An aileron servo sits inside a drone's wing, screwed to a removable cover of 68 × 74 mm in the upper skin, and the edge of that opening needs a support between the skins that takes the cover's four 2.2 mm tapping screws. Measured from the hinge line at the aileron's horn, the screws lie 33 and 87 mm forward, 51 mm inboard and 13 mm outboard; the servo and its arm fill the space from 33 to 87 mm forward and from 42 mm inboard to 3 mm outboard, a pad under the cover reaches from 30.9 to 87.9 mm forward and from 45.5 mm inboard to 7.5 mm outboard, and the arm swings out through the lower skin. The rear face of the plywood spar stands 99 mm forward at 61 mm inboard and 96 mm forward at 23 mm outboard, and the hinge fittings reach to 23 mm forward. The space between the skins falls from about 33 to 22 mm towards the hinge, a lead with a 10 × 6 mm plug comes from inboard, the servo can push its rod with 160 N at 25 mm from its shaft, and 40 are needed a year.

Top and bottom must follow two curved skins, and no two stations of the wing are alike. Printing gives that shape without a tool, and ASA bonds to the skins and stands the heat of a wing in the sun.

The frame is an open box, 72 × 84 mm outside, round a room of 60 × 54 mm. The servo has 3 mm to spare fore and aft. The cover's pad leans 2.7° with the servo, so it has 2 mm in front but only 0.9 mm behind, and 0.5 mm inboard and outboard. The arm passes down through the open bottom.

The front and rear walls are 6 mm thick. The spar is swept more than the hinge line, so a square front wall would have no gap to it at its outboard end: up to 0.5 mm is cut from its face there, running out to nothing 15 mm further in, which leaves a gap of 0.5 mm. The inboard and outboard walls are 15 mm, because the screws go into them: 1.7 mm pilot holes, about 7 mm deep. The rod pulls with 160 N some 40 mm below the cover, which makes 6.4 N·m. Over the 54 mm between the screw rows that is about 120 N, or 60 N on each screw.

A 13 mm hole through the inboard wall lets the lead pass with its plug on.

CAD program (CadQuery, mm):

```python
"""Right aileron frame."""

import math
import cadquery as cq

UP, DOWN = 1, -1
FAR = 700  # reach of a through cut
ROOT_LE = 1091
ROOT_CHORD = 341
WING_THICK, WING_CAMBER = 0.16, 0.04  # NACA 4416
SKIN = 1.5
WING_SKIN_END = 1102
PLY = 6
SPAR_X, SPAR_SWEEP = 1225, 0.064  # middle of the spar web
LINK = 70
BAY, BAY_ROOM = (-96, -24, -61, 23), (-90, -30, -46, 8)  # from the foot of the horn
COVER_SCREWS = [(x, y) for x in (-87, -33) for y in (-51, 13)]

# The wing: x aft, y along its span, z through it. Lines are (x at y = 0, sweep).
LEAD, TRAIL, HINGE = (ROOT_LE, 0.146), (ROOT_LE + ROOT_CHORD, -0.014), (1357, 0.021)
SPAN = (0, WING_SKIN_END)
BLUNT = SKIN + 0.1  # half the thickness of the trailing edge
HORN_AT = 748
PITCH = 2.7  # of the line from the hinge to the servo's shaft


def spread(start, end, steps):
    return [start + (end - start) * k / steps for k in range(steps + 1)]


def aerofoil(along, chord, side, thick, camber, edge):
    """Height of a NACA four-digit section over its chord line; the trailing edge is 2 x edge thick."""
    f = max(along / chord, 0)
    half = 5 * thick * (0.2969 * math.sqrt(f) - 0.126 * f - 0.3516 * f ** 2 + 0.2843 * f ** 3 - 0.1036 * f ** 4)
    mean = camber * (1 - ((f - 0.4) / (0.4 if f < 0.4 else 0.6)) ** 2)
    return chord * (mean + side * half) + side * edge * f


def edge(y):
    return LEAD[0] + LEAD[1] * y


def chord(y):
    return TRAIL[0] + TRAIL[1] * y - edge(y)


def height(x, y, side):
    return aerofoil(x - edge(y), chord(y), side, WING_THICK, WING_CAMBER, BLUNT)


def normal(x, y, side):
    step = 0.01
    return cq.Vector(
        height(x - step, y, side) - height(x + step, y, side),
        height(x, y - step, side) - height(x, y + step, side),
        2 * step,
    ).normalized() * side


def line(side, y, s):
    x = edge(y) + chord(y) * s * s
    return complex(x, height(x, y, side))


def inside(y, spots, side, depth):
    """Points of a section that lie depth under the skin."""
    points = []
    for s in spots:
        before, after = line(side, y, max(s - 1e-3, spots[0])), line(side, y, min(s + 1e-3, spots[-1]))
        out = 1j * side * (after - before) / abs(after - before)
        lean = ((line(side, y + 0.5, s) - line(side, y - 0.5, s)) / out).real
        point = line(side, y, s) - out * depth * math.hypot(1, lean)
        points.append((point.real, point.imag))
    return points


def section(y, depth):
    upper, lower = (inside(y, spread(0, 1, 18), side, depth) for side in (UP, DOWN))
    points = upper[::-1] + lower[1:]
    return (
        cq.Workplane("XZ", origin=(0, y, 0))
        .spline(points, parameters=list(range(len(points))))
        .close()
        .val()
    )


def hinge_point(y):
    heights = [sum(height(HINGE[0] + HINGE[1] * end, end, side) for side in (UP, DOWN)) / 2 for end in SPAN]
    z = heights[0] + (heights[1] - heights[0]) * (y - SPAN[0]) / (SPAN[1] - SPAN[0])
    return cq.Vector(HINGE[0] + HINGE[1] * y, y, z)


def plan(datum, x0, x1, y0, y1, radius):
    """An upright block over a rectangle of the datum plane."""
    corners = [datum.toWorldCoords((x, y, 0)) for x, y in ((x0, y0), (x1, y0), (x1, y1), (x0, y1))]
    return (
        cq.Workplane("XY")
        .polyline([(p.x, p.y) for p in corners])
        .close()
        .extrude(FAR, both=True)
        .edges("|Z")
        .fillet(radius)
    )


def bore(point, way, d, depth, above=3.0):
    """A hole from this point, against the way it faces."""
    return (
        cq.Workplane(cq.Plane(origin=point, normal=way))
        .workplane(offset=above)
        .circle(d / 2)
        .extrude(-(depth + above))
    )


# Origin of the surface, and of the frame and cover of its servo
along = (hinge_point(HORN_AT + 1) - hinge_point(HORN_AT)).normalized()
aft = along.cross(cq.Vector(0, 0, 1)).normalized()
seat = cq.Plane(origin=hinge_point(HORN_AT), xDir=aft, normal=aft.cross(along))

# At the foot of the horn: x aft, y along the servo's shaft, the horn toward -z
datum = seat.rotated((0, PITCH, 0))

# A box between the skins, on which the cover lies
core = cq.Workplane(obj=cq.Solid.makeLoft([section(y, SKIN + 0.1) for y in SPAN], True))
frame = core.intersect(plan(datum, *BAY, 3))

# keeps the front wall clear of the spar
behind_spar = (
    cq.Workplane(cq.Plane(origin=(SPAR_X + PLY / 2 + 0.5, 0, 0), xDir=(0, 0, 1), normal=(1, -SPAR_SWEEP, 0)))
    .rect(FAR, 4 * FAR)
    .extrude(FAR)
)
frame = frame.intersect(behind_spar)

frame = frame.cut(plan(datum, *BAY_ROOM, 1))
frame = frame.cut(bore(datum.toWorldCoords((10 - LINK, BAY[2], 0)), datum.yDir * -1, 13, 16))  # for the lead

for x, y in COVER_SCREWS:
    p = datum.toWorldCoords((x, y, 0))
    frame = frame.cut(bore(cq.Vector(p.x, p.y, height(p.x, p.y, UP)), normal(p.x, p.y, UP), 1.7, 9))

result = cq.Workplane(obj=frame.val().moved(cq.Location(seat).inverse))
```
